This part passes the torque from a mower's gearmotor shaft into a plastic drive wheel that is moulded round it. Datum is the end face of the shaft, outward positive. The shaft has a hexagon 10 mm across flats from −14.5 to 0 mm, then a 12 mm shoulder, and an M6 thread in its end. A washer 24 mm across bears at +3 mm. The wheel's glass-filled polypropylene boss is 25 mm across and runs from −11 to +3 mm; the motor's flange ends at −18 mm. Peak torque is 11 N m in both directions, with 70 N sideways from the wheel. The wheel comes off for service, in wet and dirty surroundings. 80,000 a year.

Steel on steel can carry 11 N m through a 10 mm hexagon; plastic needs a larger one. So the hub is a hexagon inside a hexagon: a 10.1 mm socket for the shaft and 17 mm across flats outside.

Over the 14 mm that the plastic grips, each outer flat pushes with about 11 N m / (6 × 3.3 mm) = 560 N on half its width. That is a mean of 8 MPa, which the filled polypropylene can bear.

All shapes lie along one axis, so at 80,000 a year I press the part from stainless powder and sinter it. No flat needs cutting afterwards, and stainless steel resists the wet.

A 3 mm floor with a 6.4 mm hole closes the socket's outer end. The screw clamps this floor on the shaft's end, while 0.5 mm stays free at the shoulder. The inner end has a flange, 26 mm across and 3 mm thick, that stops the wheel from being pushed inward. A 0.5 mm lead-in helps the hub onto the shaft.

CAD program (build123d, mm):

```python
"""Wheel hub. z runs outward along the axle from the mower's middle; the shaft's end face, the datum, lies at z = 244."""

import math
from build123d import *

DRAFT = 1  # degrees
FINE_DRAFT = 0.6  # degrees, the default of peg(); this hub's flange and bore have none
CHAMFER = 0.5  # leads into a seat, or onto a shaft
HUB_Y = (230, 247)
HUB_AF = 17
HUB_FLOOR = 3
HUB_BORE = 6.4
SHAFT_AF = 10
SHAFT_END = HUB_Y[1] - HUB_FLOOR  # the screw clamps the hub's floor on it


def slope(degrees):
    return math.tan(math.radians(degrees))


def outline(corners, inset=0, least=0.5):
    """The wire through corners (x, y, radius), drawn `inset` inside them; no radius shrinks below `least`."""
    points = [Vector(c[0], c[1]) for c in corners]
    hand = math.copysign(1, sum(a.cross(b).Z for a, b in zip(points, points[1:] + points[:1])))
    bends = []
    for k, (at, corner) in enumerate(zip(points, corners)):
        come, go = (at - points[k - 1]).normalized(), (points[(k + 1) % len(points)] - at).normalized()
        turn = math.atan2(come.cross(go).Z, come.dot(go))
        at += Vector(0, 0, hand).cross(come + go) * (inset / (1 + come.dot(go)))
        if corner[2]:
            radius = max(corner[2] - inset * hand * math.copysign(1, turn), least)
            leg, bulge = radius * abs(math.tan(turn / 2)), radius * (1 / math.cos(turn / 2) - 1)
            bends.append((at - come * leg, at + (go - come).normalized() * bulge, at + go * leg))
        else:
            bends.append((at,))
    edges = []
    for bend, following in zip(bends, bends[1:] + bends[:1]):
        if len(bend) > 1:
            edges.append(Edge.make_three_point_arc(*bend))
        edges.append(Edge.make_line(bend[-1], following[0]))
    return Wire(edges)


def prism(corners, z0, z1, inset=0, draft=DRAFT, true_at=None, plane=Plane.XY, least=0.5):
    """A solid on an outline from z0 to z1 that narrows toward z1; it has the outline's size at `true_at`, or else at z0."""
    rate = math.copysign(1, z1 - z0) * slope(draft)
    ends = [plane.offset(z) * outline(corners, inset + rate * (z - (z0 if true_at is None else true_at)), least) for z in (z0, z1)]
    return Solid.make_loft(ends, ruled=True)


def peg(at, d, z0, z1, draft=FINE_DRAFT):
    """A boss, or the core of a hole: d across at z0, and growing by its draft toward z1."""
    plane = Plane((at[0], at[1], z0), x_dir=(1, 0, 0), z_dir=(0, 0, z1 - z0))
    if not draft:
        return Solid.make_cylinder(d / 2, abs(z1 - z0), plane)
    return Solid.make_cone(d / 2, d / 2 + abs(z1 - z0) * slope(draft), abs(z1 - z0), plane)


def hexagon(across_flats, z0, z1, draft=0):
    return prism([(x, y, 0) for x, y in polar(across_flats / math.sqrt(3), 6)], z0, z1, draft=draft)


def polar(radius, count, start=0, at=(0, 0)):
    turns = [math.radians(start + 360 * k / count) for k in range(count)]
    return [(at[0] + radius * math.cos(t), at[1] + radius * math.sin(t)) for t in turns]


def cut(*tools):
    add(list(tools), mode=Mode.SUBTRACT)


def hub_blank():
    inner, outer = HUB_Y
    return peg((0, 0), 26, inner, inner + 3, draft=0) + hexagon(HUB_AF, inner + 3, outer)


def hub_socket():
    """The hexagon for the shaft, with its lead-in."""
    inner, size = HUB_Y[0], SHAFT_AF + 0.1
    return hexagon(size, inner, SHAFT_END) + hexagon(size + 2 * CHAMFER, inner, inner + CHAMFER, 45)


with BuildPart() as hub:
    add(hub_blank())
    cut(hub_socket(), peg((0, 0), HUB_BORE, SHAFT_END, HUB_Y[1], draft=0))

result = hub.part
```
